- Sits between the twist drive in a robot's right upper arm and the plate that carries the elbow.
- Datum: the twist axis, and the drive's output face as z = 0; x outward, y to the front, z up.
- Output: 35 mm flange, six M3 threads on a 27 mm circle, two 3 mm pins at x = ±13.5. The fixed nose round it ends at z = 3.
- A fixed lug at x = −23.5 reaches down to z = −0.5, 5 mm wide, with round ends centred 10° apart. It must limit the twist to about 90° each way, at 27 N m.
- Elbow plate below, top at z = −6: M4 threads at x/y 20/15.5, 20/−9.5, 28/8, 28/−1; dowels 3 mm proud at 20/9, 20/−3.
- A fairing slides on sideways. Its inside is an oval of about 77 x 70 mm, centred 4 mm in front of the axis.
- Bending: 24 N m. 60 a year.

This is a disc with work on both faces, so it is milled from 6061-T6. It is 8 mm thick, from z = −6 to 2.

The drive's flange sits in a recess 2 mm deep, which leaves 1 mm below the fixed nose. Six M3 screws come from below through the remaining 6 mm. One pin has a reamed hole and sets the angle; the other is free.

The lug runs in an arc groove 6 mm wide and 3 mm deep, so it engages by 2.5 mm with 0.5 mm below it. The stop force is 27 / 0.0235 = 1.15 kN, or 92 MPa on 5 x 2.5 mm. The groove covers little more than the inner half. That leaves the outer side free for the four M4 screws to the elbow plate, with heads sunk 3.5 mm.

The outline has a 34 mm radius and is centred 4 mm forward, in the middle of the fairing. Flats 64 mm apart, front and rear, let the fairing slide over it.

The dowel holes have 0.03 mm of play, because the pins stay in the plate.

The part in CadQuery (millimetres):

```python
"""Elbow flange right. The drive's output face lies at z = -165 here. The left flange is drawn first, with y to the back, and then mirrored."""

import math
import cadquery as cq

CLEAR = {3: 3.4, 4: 4.5}  # ISO 273, medium
COUNTERBORE = {4: 8}
LEAD_IN = 0.4  # chamfer on seats and spigots
SEAT_PLAY = 0.05  # bought actuators come at their nominal size, h8, so their seats are bored this much over
DOWEL, DOWEL_PROUD = (3, 8), 3  # ISO 2338, m6
PIN_PLAY = 0.03  # reamed over a pin that locates
CHIP_ROOM = 0.6  # a blind hole is drilled this much deeper than its pin needs


def polar(radius, angle, centre=(0, 0)):
    return centre[0] + radius * math.cos(math.radians(angle)), centre[1] + radius * math.sin(math.radians(angle))


RANGE = (-90, 90)
OVERTRAVEL = 2  # from the controller's limit to the mechanical stop

# The medium actuator's output
OUTPUT_FLANGE_D = 35
PILOT = 2  # how deep that flange sits in the next link
OUTPUT_THREAD, OUTPUT_CIRCLE = 3, 27
PIN_D = 3

LUG_R = 23.5
LUG_ARC = 10
LUG_GROOVE_WIDE, LUG_GROOVE_DEPTH = 6, 3

ELBOW_FLANGE_Z, ELBOW_FLANGE_R, ELBOW_FLANGE_Y, ELBOW_FLANGE_FLATS = (-171, -163), 34, -4, 64
ELBOW_PLATE_X = (15, 25)
ELBOW_SPOTS = [(20, -15.5), (20, 9.5), (28, -8), (28, 1)]
ELBOW_DOWEL_SPOTS = [(sum(ELBOW_PLATE_X) / 2, y) for y in (-9, 3)]

bottom = cq.Workplane("XY", origin=(0, 0, ELBOW_FLANGE_Z[0]))
top = cq.Workplane("XY", origin=(0, 0, ELBOW_FLANGE_Z[1]))
thickness = ELBOW_FLANGE_Z[1] - ELBOW_FLANGE_Z[0]


def arc_slot(radius, width, middle, arc):
    start, end = middle - arc / 2, middle + arc / 2
    inner, outer = radius - width / 2, radius + width / 2
    return (
        top.moveTo(*polar(outer, start))
        .threePointArc(polar(outer, middle), polar(outer, end))
        .threePointArc(polar(width / 2, end + 90, polar(radius, end)), polar(inner, end))
        .threePointArc(polar(inner, middle), polar(inner, start))
        .threePointArc(polar(width / 2, start - 90, polar(radius, start)), polar(outer, start))
        .close()
    )


# the shell slides over the flats
flats = bottom.center(0, ELBOW_FLANGE_Y).box(
    3 * ELBOW_FLANGE_R, ELBOW_FLANGE_FLATS, thickness, centered=(True, True, False)
)
left = bottom.center(0, ELBOW_FLANGE_Y).circle(ELBOW_FLANGE_R).extrude(thickness).intersect(flats)

# the seat centres the link on the actuator's output
left = left.cut(top.circle((OUTPUT_FLANGE_D + SEAT_PLAY) / 2).extrude(-PILOT))
left = left.faces(">Z").edges(cq.selectors.RadiusNthSelector(0)).chamfer(LEAD_IN)

swing = RANGE[1] - RANGE[0] + OVERTRAVEL
left = left.cut(arc_slot(LUG_R, LUG_GROOVE_WIDE, 180, swing + LUG_ARC).extrude(-LUG_GROOVE_DEPTH))

# one pin clocks the link, screws hold it, the other pin is free
clocking = bottom.pushPoints([(-OUTPUT_CIRCLE / 2, 0)]).circle((PIN_D + PIN_PLAY) / 2).extrude(thickness)
free = bottom.pushPoints([(OUTPUT_CIRCLE / 2, 0)]).circle(CLEAR[PIN_D] / 2).extrude(thickness)
screws = (
    bottom.polarArray(OUTPUT_CIRCLE / 2, 90, 360, 6)
    .circle(CLEAR[OUTPUT_THREAD] / 2)
    .extrude(thickness)
)
left = left.cut(clocking).cut(screws).cut(free)

left = (
    left.faces(">Z")
    .workplane(origin=(0, 0, ELBOW_FLANGE_Z[1]))
    .pushPoints(ELBOW_SPOTS)
    .cboreHole(CLEAR[4], COUNTERBORE[4], 3.5)
)

# sliding dowel holes
dowel_d, dowel_depth = DOWEL[0] + PIN_PLAY, DOWEL_PROUD + 0.2
reamed = bottom.pushPoints(ELBOW_DOWEL_SPOTS).circle(dowel_d / 2).extrude(dowel_depth)
drilled = bottom.pushPoints(ELBOW_DOWEL_SPOTS).circle(dowel_d / 2 - 0.1).extrude(dowel_depth + CHIP_ROOM)
left = left.cut(reamed).cut(drilled)

result = left.mirror("XZ")
```
